A quadcopter stands on two skids. Each hangs on one leg, and this part joins the two tubes.

Datum: the point where the leg's and skid's axes cross, 14 mm above the ground.
- Leg: tube 18 mm outside, 15 mm inside, leaning 19.5 degrees from upright. Its lower end is 26 mm up the leg's axis. A hole for a 2 mm pin goes through its outboard wall, 14 mm above that end.
- Skid: tube 14 mm outside, square to the leg, passing right through. It has a hole for a 2 mm pin at mid-length, in its lower wall.
- Both tubes are carbon laminate, and neither may turn or slide.
- The part must stay off the ground; only the skid's end caps touch it.
- Hard landing: 127 N upward.
- Wet grass and grit.
- Needed: 400 a year.

Both tubes are round, so the joint can be a turned piece with one cross bore. I use 7075-T6 bar, anodised in the bores as well because it touches carbon.

The body is 19 mm across, just over the leg's 18 mm. Its lower end is a half ball, which stays 4.5 mm off the ground whatever the lean. The skid's bore is 14.1 mm, leaving 0.05 mm a side for adhesive and 2.45 mm of metal beside and below the tube.

A 14.9 mm spigot runs 22 mm into the leg. It is bored to 10 mm from the top to save mass, and the bore stops about 6 mm above the skid. At the spigot's foot the landing's sideways part, 42 N over 26 mm, gives only about 4 MPa.

Two 2.05 mm pin holes are drilled in a jig that holds the part by its cross bore, so the skid comes out square to the leg's pin hole.

The model, in CadQuery:

```python
"""Skid tee. Bonded and pinned into the leg; the skid passes through its round end, and is pinned from below."""

import math
import cadquery as cq

DOWEL_HOLE = 2.05
GLUE_GAP = 0.1
SKID_D = 14
LEG_BORE = 15
TEE_D, TEE_L, TEE_SPIGOT, TEE_BORE = 19, 26, 22, 10
TEE_DOWEL = 14


def drill_point(diameter, angle=140):
    return diameter / 2 / math.tan(math.radians(angle / 2))


spigot = (LEG_BORE - GLUE_GAP) / 2
mid = TEE_D / 2 * math.sqrt(0.5)

tee = (
    cq.Workplane("XZ")
    .moveTo(0, -TEE_D / 2)
    .threePointArc((mid, -mid), (TEE_D / 2, 0))
    .lineTo(TEE_D / 2, TEE_L)
    .lineTo(spigot, TEE_L)
    .lineTo(spigot, TEE_L + TEE_SPIGOT - 0.5)
    .lineTo(spigot - 0.5, TEE_L + TEE_SPIGOT)
    .lineTo(TEE_BORE / 2, TEE_L + TEE_SPIGOT)
    .lineTo(TEE_BORE / 2, TEE_D - 4)
    .lineTo(0, TEE_D - 4 - drill_point(TEE_BORE))
    .close()
    .revolve(360, (0, 0, 0), (0, 1, 0))
)

skid_hole = cq.Workplane("XZ").circle((SKID_D + GLUE_GAP) / 2).extrude(TEE_D, both=True)
skid_dowel = cq.Workplane("XY").circle(DOWEL_HOLE / 2).extrude(-TEE_D)
leg_dowel = (
    cq.Workplane("YZ", origin=(0, 0, TEE_L + TEE_DOWEL))
    .circle(DOWEL_HOLE / 2)
    .extrude(TEE_D)
)

result = tee.cut(skid_hole).cut(skid_dowel).cut(leg_dowel)
```
